- End wall of a lift-off magazine for microplates, 127.76 × 85.48 mm. Two alike face each other; 800 a year.
- Datum (mm): stack's axis at the seat; x toward this wall, y across, z up.
- Seat: flat plate at z 0, from x 67.1 outward.
- Top frame: at z 346, M3 screws at (52, ±50). Its shaft is 128.6 × 86.4.
- Foot blocks on both long sides: up to x 57 and z 16, with M3 screws rising at (52, ±50). Above that they end at x 38.8.
- Plates also enter from below, up to 2.4 off-centre.
- Clear panes: 2 thick, edges at x 47.6, centred on |y| 50.75; they slide out upward.
- Handle: M4 pivot at y 0, z 318, on the outer face at x 72.5. The pair lifts 65 N.
- An optical sensor looks in at y 0, z 10.
- Room: x 73.5, y ±55.
- Wiped with ethanol.

Guides, pane grooves and screw holes all run the full height, so one section can hold them all. At 800 a year that is 277 m of profile, which spreads the die's cost. The wall is 6063 aluminium, extruded, sawn to 346 mm, milled and powder-coated.

The skin is 2 mm thick. Two ribs at y = ±30 guide the plate's short side with 0.42 mm of play. On the long sides the guides stand at 43.4 mm, 0.2 mm behind the top frame's, so a plate coming down meets no edge there. The ribs stand flush with the frame, at 64.3 mm, and the frame's screws have 0.2 mm of play, so a rib's square upper end could stand 0.2 mm in the plate's way. The ribs are therefore bevelled at the top, by 1 mm over a height of 4 mm.

The grooves are 2.5 mm wide for 2 mm panes. The screw ports beside them are open on one side, which spares the die a core for each. They are threaded M3, 11 mm deep, at both ends.

At the foot, both sides are milled away up to z = 16 for the blocks. The ribs are cut back there by 2.4 mm over a height of 9 mm, to lead plates in. A clinch nut takes the handle's pivot, because 2 mm holds too little M4 thread. The section is symmetrical, so the same part serves both ends.

The model, in FreeCAD:

```python
"""Side wall."""

import math

import FreeCAD as App
import Part
from FreeCAD import Vector

MAG_X, MAG_Y, MAG_R, MAG_H, WALL = 72.5, 54, 8, 346, 2
GUIDE_X = 64.3
GUIDE_Y = 43.2
WINDOW_X = 39
RIB_Y, WALL_Y = 30, GUIDE_Y + 0.2               # the walls' guides
FUNNEL = (2.4, 9)
BEVEL = (1, 4)                                  # the ribs' upper ends, for plates from above (out, down)
PORT_X, PORT_Y, PORT_DEPTH, GROOVE_X, GROOVE_W = 52, 50, 11, 48, 2.5
GROOVE_Y = MAG_Y - WALL - GROOVE_W
HANDLE_Z = 318
BLOCK_X = 57
BLOCK_TOP = 16
EYE_Z = 10
PITCH = {2: 0.4, 3: 0.5, 4: 0.7, 5: 0.8, 6: 1}
CLINCH = {3: (4.2, 6.3, 1.5), 4: (5.4, 7.9, 2), 5: (6.4, 8.7, 2)}             # shank, body, height


def rounded_face(corners):
    """A face in XY from its square corners, each (x, y, radius)."""
    points = [Vector(x, y, 0) for x, y, r in corners]
    arcs = []
    for i, (x, y, r) in enumerate(corners):
        p = points[i]
        a = (points[i - 1] - p).normalize() * r
        b = (points[(i + 1) % len(points)] - p).normalize() * r
        arcs.append((p + a, p + (a + b) * (1 - math.sqrt(0.5)), p + b))
    edges = []
    for i, (start, middle, end) in enumerate(arcs):
        if corners[i][2] > 0:
            edges.append(Part.Arc(start, middle, end).toShape())
        edges.append(Part.LineSegment(end, arcs[(i + 1) % len(arcs)][0]).toShape())
    return Part.Face(Part.Wire(edges))


def drill(shape, places, direction, d, depth):
    """Holes that start at the places and run along the direction."""
    for place in places:
        shape = shape.cut(Part.makeCylinder(d / 2, depth, place, direction))
    return shape


def half_wall():
    back, groove, rib = MAG_Y - WALL, GROOVE_Y, RIB_Y + WALL / 2
    r = 0.5
    section = rounded_face([
        (MAG_X, 0, 0), (MAG_X, MAG_Y, MAG_R), (WINDOW_X, MAG_Y, r), (WINDOW_X, back, r), (GROOVE_X, back, r),
        (GROOVE_X, groove, r), (GROOVE_X - 5, groove, r), (GROOVE_X - 5, groove - WALL, r),
        (GROOVE_X, groove - WALL, r), (GROOVE_X, WALL_Y, r), (PORT_X + 3.5, WALL_Y, r), (PORT_X + 3.5, back, r),
        (MAG_X - WALL, back, MAG_R - WALL), (MAG_X - WALL, rib, r), (GUIDE_X, rib, r), (GUIDE_X, rib - WALL, r),
        (MAG_X - WALL, rib - WALL, r), (MAG_X - WALL, 0, 0)])
    half = section.extrude(Vector(0, 0, MAG_H))
    # an open screw port
    half = half.cut(Part.makeCylinder((3 - PITCH[3]) / 2, MAG_H, Vector(PORT_X, PORT_Y, 0)))
    return half.cut(Part.makeBox(5, 1.3, MAG_H, Vector(PORT_X, PORT_Y - 1.3 / 2, 0)))


half = half_wall()
wall = half.fuse(half.mirror(Vector(0, 0, 0), Vector(0, 1, 0))).removeSplitter()

y = -(RIB_Y + WALL)
funnel = Part.Face(Part.makePolygon([
    Vector(GUIDE_X, y, 0), Vector(GUIDE_X + FUNNEL[0], y, 0), Vector(GUIDE_X, y, FUNNEL[1]), Vector(GUIDE_X, y, 0)]))
wall = wall.cut(funnel.extrude(Vector(0, 2 * (RIB_Y + WALL), 0)))
bevel = Part.Face(Part.makePolygon([
    Vector(GUIDE_X, y, MAG_H - BEVEL[1]), Vector(GUIDE_X + BEVEL[0], y, MAG_H), Vector(GUIDE_X, y, MAG_H),
    Vector(GUIDE_X, y, MAG_H - BEVEL[1])]))
wall = wall.cut(bevel.extrude(Vector(0, 2 * (RIB_Y + WALL), 0)))
wall = wall.cut(Part.makeBox(BLOCK_X + 0.2 - WINDOW_X, 2 * MAG_Y, BLOCK_TOP, Vector(WINDOW_X, -MAG_Y, 0)))

ports = (-PORT_Y, PORT_Y)
wall = drill(wall, [Vector(PORT_X, y, MAG_H) for y in ports], Vector(0, 0, -1), 3, PORT_DEPTH)
wall = drill(wall, [Vector(PORT_X, y, BLOCK_TOP) for y in ports], Vector(0, 0, 1), 3, PORT_DEPTH)
wall = drill(wall, [Vector(MAG_X, 0, HANDLE_Z)], Vector(-1, 0, 0), CLINCH[4][0], WALL)
wall = drill(wall, [Vector(MAG_X, 0, EYE_Z)], Vector(-1, 0, 0), 6, WALL)        # the stack sensor looks through

result = wall.removeSplitter()
Part.show(result)
```
